Design the rear half of a toy robot's body; 30,000 a year, silver in colour, for dry rooms. Datum: seam plane y = 0, centre line x = 0, floor z = 0, in mm.

- Front half at the seam: 26.8 wide at z 12.5, 29.8 at z 63, 19 at z 66.5; collar 15.8 wide up to z 68.4. Its six lugs, 1.5 high with 2.2 openings, sit at z 16 and 50.5 on each side and at x ±12.4 on the shoulders.
- Motor plates, 0.3 thick at x ±3.35, bear on the back's inside: y 12.3 above z 33, 10.5 at z 14. Through the back come 2 mm tabs (z 17, 45), 3.8 mm eyes (z 36.3) and, at x +3.35, a finger (z 19.3 to 21.9).
- Stop slide 5.8 × 0.3, z 23.5.
- Shoulder shaft 1.5, z 58, in the seam.
- Key nose 4.1, right side, y 4, z 34.7.
- Antenna: 1.6 wire up the back, foot at z 50.
- Head: grips a 12 × 12.4 collar window.

Winding puts about 5 N on the motor tabs.

The shell has to close the body and carry the motor without adding pieces. At this volume a drawn pressing in 0.18 mm DC01 does both, tinned and painted afterwards.

The outline follows the front half, with 1.5 mm corner radii for the draw. Six tabs, 2 mm wide, grow from the seam edge. They start flared by 15° to ride over the front wall, then fold against the lugs.

The flat back is the weak place, since the motor pulls on it. Two beads, 23 × 2.6 mm and 0.7 mm high, stiffen it beside the motor's tabs.

The antenna needs no clip of its own. Two 3.5 mm tabs are lanced out of the back from opposite sides and curled 270° round the wire. A 1.7 × 2.8 mm slot below takes its foot.

The key hole is 5 mm, leaving 0.45 mm all round the nose. The shaft hole is 1.6 mm, half of it in each shell.

The model, in FreeCAD:

```python
"""Rear shell."""

import math
import FreeCAD as App
import Part
from FreeCAD import Vector

SIDES = (-1, 1)
TIN = 0.18
PLATE_T = 0.3
TAB_W = 2
SLOT_PLAY = 0.1
PIVOT_PLAY = 0.1
SLIP = 0.02
PRESS = 0.03
HEM_Z, WAIST_Z, CREASE_Z, YOKE_Z, NECK_Z = 12.5, 33, 63, 66.5, 68.4
HEM_W, CHEST_W, YOKE_W = 26.8, 29.8, 19
YOKE_D = 18.8
HEM_BACK, CHEST_BACK = 10.5, 12.5
TORSO_R = 1.5
COLLAR_W, COLLAR_D, COLLAR_R, ROOT_R = 15.8, 16.4, 0.6, 0.3
EMBOSS_SLOPE = 45
BEAD_ZS, BEAD_L, BEAD_W, BEAD_H = (14.3, 42), 23, 2.6, 0.7  # stiffen the back beside the motor's tabs
LUG_H = 1.5
SIDE_LUG_ZS, SHOULDER_LUG_X = (16, 50.5), 12.4
NECK_HOLE_W, NECK_HOLE_D = 12, 12.4  # the window in the collar that the head grips
SHOULDER_Z = 58
AXLE_D = 1.5
WIRE_D = 1.6
PROP_Z = 36.3
PROP_BAR_Z = 19
HINGE_D = 3.8
CATCH_H, CATCH_R, CATCH_BITE = 2, 0.9, 0.55  # the finger through the back: the height of its shank, the radius of its nose, and how far the nose reaches below the top of the wire that it holds
CLIP_W, CURL, LANCE_GAP = 3.5, 270, 0.3  # tabs of the back, curled round the antenna
ANTENNA_FOOT_Z = 50
ANTENNA_SLOT_L = 2.8
CLIP_ZS = (54.5, 59.5)
MOTOR_W = 6.4
MOUNT_ZS = (17, 45)
CRANK_Z = 26.5
ARBOR_ANGLE = 64
MODULE = 0.3
MESH_SET = 0.04  # the bearings lie this much closer than the pitch circles, as the load drives the shafts apart in their play
MAIN_TEETH = 50
CRANK_TEETH = 11
STOP_Z = 23.5
STOP_SLOT = (6.6, 0.8)
KEY_HOLE_D = 5


def polar(radius, angle, centre=(0, 0)):
    return (centre[0] + radius * math.cos(math.radians(angle)), centre[1] + radius * math.sin(math.radians(angle)))


def tan(angle):
    return math.tan(math.radians(angle))


def slope_at(at, first, second):
    """The height at a place on the line through two (place, height) points."""
    return first[1] + (second[1] - first[1]) * (at - first[0]) / (second[0] - first[0])


def side_x(z):
    return slope_at(z, (HEM_Z, HEM_W / 2), (CREASE_Z, CHEST_W / 2))


def back_y(z):
    return min(CHEST_BACK, slope_at(z, (HEM_Z, HEM_BACK), (WAIST_Z, CHEST_BACK)))


CRANK_AT = (0, CRANK_Z)
ARBOR_AT = polar(MODULE * (MAIN_TEETH + CRANK_TEETH) / 2 - MESH_SET, ARBOR_ANGLE, CRANK_AT)
INNER = MOTOR_W / 2
PROP_BAR_AT = (back_y(PROP_BAR_Z) + WIRE_D / 2 + SLIP, PROP_BAR_Z)
CATCH_AT = polar(WIRE_D / 2 + CATCH_R, math.degrees(math.asin(1 - CATCH_BITE / (WIRE_D / 2 + CATCH_R))), PROP_BAR_AT)
CATCH_TOP = PROP_BAR_Z + WIRE_D / 2 + SLOT_PLAY + CATCH_H


def arc(centre, radius, start, end):
    points = [Vector(*polar(radius, angle, centre), 0) for angle in (start, (start + end) / 2, end)]
    return Part.Arc(*points).toShape()


def slot(length, width, height=0):
    """Outline of a slot along x, at a height."""
    u, r = (length - width) / 2, width / 2
    wire = Part.Wire([
        arc((u, 0), r, -90, 90),
        Part.makeLine(Vector(u, r, 0), Vector(-u, r, 0)),
        arc((-u, 0), r, 90, 270),
        Part.makeLine(Vector(-u, -r, 0), Vector(u, -r, 0)),
    ])
    return wire.translated(Vector(0, 0, height))


def tab_plane(root, along, fold):
    return App.Placement(root, App.Rotation(along, fold, along.cross(fold), "XYZ"))


def tab(edges, width, plane):
    """A bent tab from its outline seen on edge."""
    face = Part.Face(Part.Wire(edges)).translated(Vector(0, 0, -width / 2))
    return face.extrude(Vector(0, 0, width)).transformed(plane.toMatrix())


def core(outline, radius):
    """A convex outline drawn in by the radius that the edges of its solid will get."""
    corners = []
    for before, at, after in zip(outline[-1:] + outline[:-1], outline, outline[1:] + outline[:1]):
        come, go = (at - before).normalize(), (after - at).normalize()
        corners.append(at + (go - come) * (radius / come.cross(go).Length))
    return Part.Face(Part.makePolygon(corners + corners[:1]))


def mirrored(half):
    return [*half, *((-u, v) for u, v in reversed(half))]


def seam_plane(x, z, outward):
    """At a place on the seam: x points out of the shell, y to the rear."""
    return tab_plane(Vector(x, 0, z), Vector(outward[0], 0, outward[1]).normalize(), Vector(0, 1, 0))


SHOULDER_LUG_Z = slope_at(SHOULDER_LUG_X, (CHEST_W / 2, CREASE_Z), (YOKE_W / 2, YOKE_Z))
TORSO_SEAMS = [plane for side in SIDES for plane in (
    *(seam_plane(side * side_x(z), z, (side * (CREASE_Z - HEM_Z), (HEM_W - CHEST_W) / 2)) for z in SIDE_LUG_ZS),
    seam_plane(side * SHOULDER_LUG_X, SHOULDER_LUG_Z, (side * (YOKE_Z - CREASE_Z), (CHEST_W - YOKE_W) / 2)))]


def seam_tab(height, plane):
    """Folded outward from the rim."""
    reach = height - SLOT_PLAY
    straight = Part.makePolygon([
        Vector(TIN, -TIN, 0), Vector(reach, -TIN, 0), Vector(reach, -2 * TIN, 0), Vector(TIN, -2 * TIN, 0)])
    edges = [
        arc((TIN, 0), TIN, 180, 270),
        *straight.Edges,
        arc((TIN, 0), 2 * TIN, 270, 180),
        Part.makeLine(Vector(-TIN, 0, 0), Vector(0, 0, 0)),
    ]
    return tab(edges, TAB_W, plane)


def torso_form(inset=0):
    """The torso as one solid, with a plain front and running on below the hem; with inset = TIN, the room in it."""
    below = HEM_Z - 4 * TORSO_R
    front_view = mirrored([(side_x(below), below), (CHEST_W / 2, CREASE_Z), (YOKE_W / 2, YOKE_Z)])
    side_view = [(back_y(below), below), (CHEST_BACK, WAIST_Z), (CHEST_BACK, CREASE_Z), (YOKE_D / 2, YOKE_Z),
                 (-CHEST_BACK, YOKE_Z), (-CHEST_BACK, below)]
    front = core([Vector(x, -CHEST_W, z) for x, z in front_view], TORSO_R).extrude(Vector(0, 2 * CHEST_W, 0))
    side = core([Vector(-CHEST_W, y, z) for y, z in side_view], TORSO_R).extrude(Vector(2 * CHEST_W, 0, 0))
    rounded = front.common(side).removeSplitter().Solids[0].makeOffsetShape(TORSO_R - inset, 1e-4)
    torso = Part.Solid(rounded.Shells[0])

    # Collar
    width, depth = COLLAR_W - 2 * inset, COLLAR_D - 2 * inset
    root_z, top_z = YOKE_Z - inset, NECK_Z - inset
    collar = Part.makeBox(width, depth, top_z - root_z, Vector(-width / 2, -depth / 2, root_z))
    uprights = [e for e in collar.Edges if abs(e.CenterOfMass.z - (root_z + top_z) / 2) < 1e-3]
    collar = collar.makeFillet(COLLAR_R + ROOT_R - inset, uprights)
    torso = torso.fuse(collar).removeSplitter()
    top = [e for e in torso.Edges if abs(e.CenterOfMass.z - top_z) < 1e-3]
    torso = torso.makeFillet(COLLAR_R - inset, top)
    root = [e for e in torso.Edges
            if abs(e.CenterOfMass.z - root_z) < 1e-3
            and abs(e.CenterOfMass.x) < width / 2 + 0.01
            and abs(e.CenterOfMass.y) < depth / 2 + 0.01]
    torso = torso.makeFillet(ROOT_R + inset, root)

    # Beads across the back
    lean, draft = inset * tan(EMBOSS_SLOPE / 2), BEAD_H * tan(EMBOSS_SLOPE)
    length, width = BEAD_L - 2 * lean, BEAD_W - 2 * lean
    for z in BEAD_ZS:
        back = tab_plane(Vector(0, back_y(z), z), Vector(1, 0, 0), Vector(0, back_y(z) - back_y(z + 1), -1))
        bead = Part.makeLoft([
            slot(length, width, -inset),
            slot(length - 2 * draft, width - 2 * draft, BEAD_H - inset),
        ], True, True)
        torso = torso.fuse(bead.transformed(back.toMatrix()))
    return torso.removeSplitter()


CURL_R = (WIRE_D - PRESS + TIN) / 2  # closed tight on the wire
CURL_L = math.radians(CURL) * CURL_R
BACK_TABS = list(zip(CLIP_ZS, (1, -1)))


def back_tab(z, way):
    edges = [
        arc((0, CURL_R), CURL_R - TIN / 2, -90, CURL - 90),
        Part.makeLine(Vector(*polar(CURL_R - TIN / 2, CURL - 90, (0, CURL_R)), 0),
                      Vector(*polar(CURL_R + TIN / 2, CURL - 90, (0, CURL_R)), 0)),
        arc((0, CURL_R), CURL_R + TIN / 2, CURL - 90, -90),
        Part.makeLine(Vector(0, -TIN / 2, 0), Vector(0, TIN / 2, 0)),
    ]
    return tab(edges, CLIP_W, tab_plane(Vector(0, CHEST_BACK - TIN / 2, z), Vector(way, 0, 0), Vector(0, 1, 0)))


def back_hole(x, z, width, height):
    return Part.makeBox(width, CHEST_W, height, Vector(x - width / 2, 0, z - height / 2))


def back_holes():
    """All that is pierced in the back."""
    holes = [back_hole(0, STOP_Z, *STOP_SLOT)]
    upright = tab_plane(Vector(0, 0, ANTENNA_FOOT_Z), Vector(0, 0, 1), Vector(1, 0, 0))
    antenna = Part.Face(slot(ANTENNA_SLOT_L, WIRE_D + SLOT_PLAY)).extrude(Vector(0, 0, CHEST_W))
    holes.append(antenna.transformed(upright.toMatrix()))
    plate_x, plate_w = INNER + PLATE_T / 2, PLATE_T + 2 * SLOT_PLAY
    for side in SIDES:
        for z in MOUNT_ZS:
            holes.append(back_hole(side * plate_x, z, plate_w, TAB_W + 2 * SLOT_PLAY))
        holes.append(back_hole(side * plate_x, PROP_Z, plate_w, HINGE_D + 4 * SLOT_PLAY))
    catch_h = CATCH_TOP - CATCH_AT[1] + CATCH_R + 2 * SLOT_PLAY
    holes.append(back_hole(plate_x, CATCH_AT[1] - CATCH_R - SLOT_PLAY + catch_h / 2, plate_w, catch_h))
    for z, way in BACK_TABS:
        length = CURL_L + LANCE_GAP
        holes.append(back_hole(way * length / 2, z, length, CLIP_W + 2 * LANCE_GAP))
    return holes


rear = Part.makeBox(2 * CHEST_W, CHEST_W, NECK_Z, Vector(-CHEST_W, 0, HEM_Z))
shell = torso_form().cut(torso_form(TIN)).common(rear)
shell = shell.multiFuse([seam_tab(LUG_H, seam) for seam in TORSO_SEAMS]).removeSplitter()
shell = shell.cut(back_holes())
shell = shell.multiFuse([back_tab(z, way) for z, way in BACK_TABS]).removeSplitter()

axle_hole = Part.makeCylinder(AXLE_D / 2 + PIVOT_PLAY / 2, 2 * CHEST_W, Vector(-CHEST_W, 0, SHOULDER_Z), Vector(1, 0, 0))
key_hole = Part.makeCylinder(KEY_HOLE_D / 2, CHEST_W, Vector(0, *ARBOR_AT), Vector(-1, 0, 0))  # key hole, behind the right arm
neck_hole = Part.makeBox(NECK_HOLE_W, NECK_HOLE_D, 2, Vector(-NECK_HOLE_W / 2, -NECK_HOLE_D / 2, NECK_Z - 1))
shell = shell.cut([axle_hole, key_hole, neck_hole])

result = shell.removeSplitter()
Part.show(result)
```
